Cover for the lower end of a robot's upper arm, over the opening where cables are reached. It should carry on the arm's outer surface.

Datum is the joint axis at the flat seat; "up" is toward the elbow, 365 mm away. The opening is 111 across and its rim is 8 thick. The seat is cut into the arm to a radius of 89, where a step rises to the arm's outer face.

At the seat the arm's end is round, about 74 in radius. Its sides bow forward: halfway to the elbow they lie about 81 ahead of the joint line and 39 behind. From 3 mm above the seat a bevel runs in to a flat face of 57 radius. That face is 15 above the seat at the axis and falls 7 mm by the elbow.

Cables stay below the seat. No 1 mm wire may enter (IP40). Make 800 a year; they are removed for service.

The cover has to match a surface that is curved, bevelled and slightly tilted, and carries no load. Moulded ABS gives that shape directly, with the screw posts in the same shot.

Its outside is the arm's own form, 15 mm high at the joint axis. The roof is 2.8 thick. Toward the elbow it ends in an arc of 88.5 radius. That leaves 0.5 mm to the arm's step, opening with the draft to about 0.8 at the face, still under the 1 mm wire.

Three M4 screws hold it, one below the joint and two above, 62 to 78 mm from the axis, where the rim is solid. Their heads sit on floors 2.5 thick in 8 mm wells, below the outer surface, so nothing stands out to catch a sleeve or a hose. Inside, the roof's corners are rounded by 3 mm and those at the seam by 1.5.

The model, in CadQuery:

```python
"""J2 cover, at the joint at the arm's lower end.

The origin lies on the joint axis, 139 mm inboard of the seat: the seat is at y = -139 and the cover rises from it toward -y.
z runs up to the elbow, and -x is ahead.
"""

import math
import cadquery as cq

UPPER_ARM = 365
CLEAR = {2: 2.4, 2.5: 2.9, 3: 3.4, 4: 4.5, 5: 5.5, 6: 6.6, 8: 9}
CAP_HEAD = {2: (3.8, 1.5), 2.5: (4.5, 2), 3: (5.5, 2.5), 4: (7, 3), 5: (8.5, 4), 6: (10, 5), 8: (13, 6)}  # head, key
DRAFT = math.tan(math.radians(1.5))
COVER_WALL = 2.5
COVER_FILLET = 1.5
ROOF_FILLET = 3

ARM_LEVELS = [(-104, -104, 78, 60.5, 85, 43), (-116, -114, 77.5, 59, 84.5, 42.5), (-127, -122, 76.5, 56, 83.5, 41.5), (-135, -129, 75, 53, 82, 40.5), (-142, -135, 72.5, 50.5, 79.5, 38.5)]
ARM_FACE = (-154, -147, 57, 42, 69, 29)
J2_COVER_Y, J2_COVER_R, J2_COVER_SCREWS = -139, 89, [(-48, 60), (26, 73), (13, -61)]


def turned(points, at=(0, 0)):
    """A profile of (r, height) points, revolved about an axis that rises from the seat toward -y."""
    return (
        cq.Workplane("XY", origin=(at[0], J2_COVER_Y, at[1]))
        .polyline([(r, -height) for r, height in points])
        .close()
        .revolve(360, (0, 0, 0), (0, 1, 0))
    )


def cone(r0, r1, height, at=(0, 0)):
    return turned([(0, 0), (r0, 0), (r1, height), (0, height)], at)


J3_AT = (0, UPPER_ARM)


def arm_outline(y2, y3, r2, r3, ahead, behind, less=0):
    """One outline of the bowed arm: a circle at each joint, a convex front edge and a concave rear edge."""
    r2, r3, ahead, behind = r2 - less, r3 - less, ahead - less, behind - less
    mean, points = (r2 + r3) / 2, []
    for sag, way in ((ahead - mean, -1), (mean - behind, 1)):
        to_mean = UPPER_ARM ** 2 / (8 * sag) + sag / 2
        d2, d3 = to_mean + way * (r2 - mean), to_mean + way * (r3 - mean)
        z = (d2 ** 2 - d3 ** 2 + UPPER_ARM ** 2) / (2 * UPPER_ARM)
        centre = cq.Vector(math.sqrt(d2 ** 2 - z ** 2), z)
        start, end = [
            cq.Vector(*at) + (centre - cq.Vector(*at)).normalized() * (way * r)
            for at, r in (((0, 0), r2), (J3_AT, r3))
        ]
        middle = centre + ((start + end) * 0.5 - centre).normalized() * (start - centre).Length
        points.append([(p.x, p.y) for p in (start, middle, end)])
    (a0, a1, a2), (b0, b1, b2) = points
    plane = cq.Plane(origin=(0, y2, 0), xDir=(1, 0, 0), normal=(0, -UPPER_ARM, y3 - y2))
    return (
        cq.Workplane(plane)
        .moveTo(*a0)
        .threePointArc(a1, a2)
        .threePointArc((0, UPPER_ARM + r3), b2)
        .threePointArc(b1, b0)
        .threePointArc((0, -r2), a0)
        .close()
        .val()
    )


def arm_body(less):
    """The arm from one of its outlines out to its flat face."""
    face = (ARM_FACE[0] + less, ARM_FACE[1] + less, *ARM_FACE[2:])
    edge = (ARM_LEVELS[-1][0] + less / 2, ARM_LEVELS[-1][1] + less / 2, *ARM_LEVELS[-1][2:])
    rows = [arm_outline(*row, less) for row in (*ARM_LEVELS[:-1], edge)]
    bowed = cq.Solid.makeLoft(rows, False)
    bevel = cq.Solid.makeLoft([rows[-1], arm_outline(*face, less / 3)], True)
    return cq.Workplane(obj=bowed).union(cq.Workplane(obj=bevel))


COVER_FLOOR = 2.5
THREAD = 4
HEIGHT = 25

# The end of the upper arm's outer face, cut off at the cover's seat.
outside = arm_body(0).intersect(cone(J2_COVER_R - 0.5, J2_COVER_R - 1, HEIGHT))

room = (
    arm_body(COVER_WALL + 0.3)
    .faces("%PLANE")
    .faces("<Y")
    .edges()
    .fillet(ROOF_FILLET)
    .intersect(cone(J2_COVER_R - 0.5 - COVER_WALL, J2_COVER_R - 1 - COVER_WALL, HEIGHT))
)
room = (
    room.faces("%CONE")
    .edges()
    .filter(lambda e: e.Center().y < J2_COVER_Y - 1 and e.Length() > COVER_FILLET)
    .fillet(COVER_FILLET)
)

# Posts in the cover
well = CAP_HEAD[THREAD][0] / 2 + 0.5
for at in J2_COVER_SCREWS:
    room = room.cut(cone(well + 1.6, well + 1.6 + HEIGHT * DRAFT, HEIGHT, at))

part = outside.cut(room)

# The wells and holes that sink its screws
for at in J2_COVER_SCREWS:
    part = part.cut(
        turned(
            [
                (0, 0),
                (CLEAR[THREAD] / 2, 0),
                (CLEAR[THREAD] / 2 + 0.1, COVER_FLOOR),
                (well, COVER_FLOOR),
                (well + HEIGHT * DRAFT, HEIGHT + 5),
                (0, HEIGHT + 5),
            ],
            at,
        )
    )

result = part
```
